A thin-walled metal bellows keeps air out of a vacuum valve. Its fixed end needs a plate that is clamped between the valve's body and its bonnet, and comes out with the drive. One per valve, 3,000 a year.

Heights are from the joint face with the body, upwards:
- The body's flange is 57 mm across, with a 40 mm bore, 2.6 mm deep, to centre in. A 1.8 mm O-ring lies round that bore and needs support on its inner side.
- The bellows is 35.5 mm outside and 22 mm inside, in 0.12 mm sheet. Its top end is at +1 mm, and is laser welded at the inner edge.
- A fixed sleeve 21 mm in diameter passes down through the bellows.
- The bonnet sits at +4 mm, with a pilot 27.96 mm in diameter and 1.5 mm long to be centred.
- Four M4 screws pass through on a 50.8 mm circle.
- Vacuum below, air above; baked at 150 °C.

Two things pull against each other here: a plate stiff enough to clamp, and an edge thin enough to weld to 0.12 mm sheet. I turn the part in 304 as a 57 mm disc, 4 mm thick, and thin it towards its bore. There a lip 1 mm wide and 0.5 mm thick takes the laser weld without drawing off all the heat. Its 22 mm bore clears the sleeve by 0.5 mm all round.

Below the disc, a spigot 39.96 mm in diameter and 2.3 mm long centres in the body and backs the O-ring from inside. It is hollowed to 37 mm, so the bellows rises into the plate with 0.75 mm round it. That gives the bellows its length without making the valve taller.

On top, a 28 mm bore takes the bonnet's pilot, so bonnet, bellows and body share one axis. Four 4.5 mm holes clear the screws.

The part in OpenSCAD (millimetres):

```openscad
// Bellows flange.

$fn = 192;

EDGE = 0.3;  // broken edges
FLANGE_D = 57;
BOLTS = 4;
BOLT_CIRCLE = 50.8;
BOLT_START = 45;
CAP_CLEAR = 4.5;
GASKET_ID = 40;
PLATE_T = 4;
SPIGOT_H = 2.3;
// the bellows rises into the flange; the bonnet centres in its top
WELL_D = 37;
WELL_H = 1;
PILOT_D = 28;
PILOT_H = 1.5;
// weld lips
LIP_T = 0.5;
LIP_W = 1;
BELLOWS_BORE = 22;
SLIP = 0.04;

spigot = GASKET_ID - SLIP;
lip = WELL_H + LIP_T;
eps = 0.01;

// A half section to revolve about z, from [diameter, z] corners.
module half_section(corners) {
    polygon([for (c = corners) [c[0] / 2, c[1]]]);
}

difference() {
    rotate_extrude()
        half_section([
            [BELLOWS_BORE, WELL_H],
            [WELL_D, WELL_H],
            [WELL_D, -SPIGOT_H],
            [spigot - 2 * EDGE, -SPIGOT_H],
            [spigot, -SPIGOT_H + EDGE],
            [spigot, 0],
            [FLANGE_D - 2 * EDGE, 0],
            [FLANGE_D, EDGE],
            [FLANGE_D, PLATE_T - EDGE],
            [FLANGE_D - 2 * EDGE, PLATE_T],
            [PILOT_D + 2 * EDGE, PLATE_T],
            [PILOT_D, PLATE_T - EDGE],
            [PILOT_D, PLATE_T - PILOT_H - EDGE],
            [BELLOWS_BORE + 2 * LIP_W, lip],
            [BELLOWS_BORE, lip]
        ]);

    for (i = [0 : BOLTS - 1])
        rotate([0, 0, BOLT_START + i * 360 / BOLTS])
            translate([BOLT_CIRCLE / 2, 0, -eps])
                cylinder(d = CAP_CLEAR, h = PLATE_T + 2 * eps);
}
```
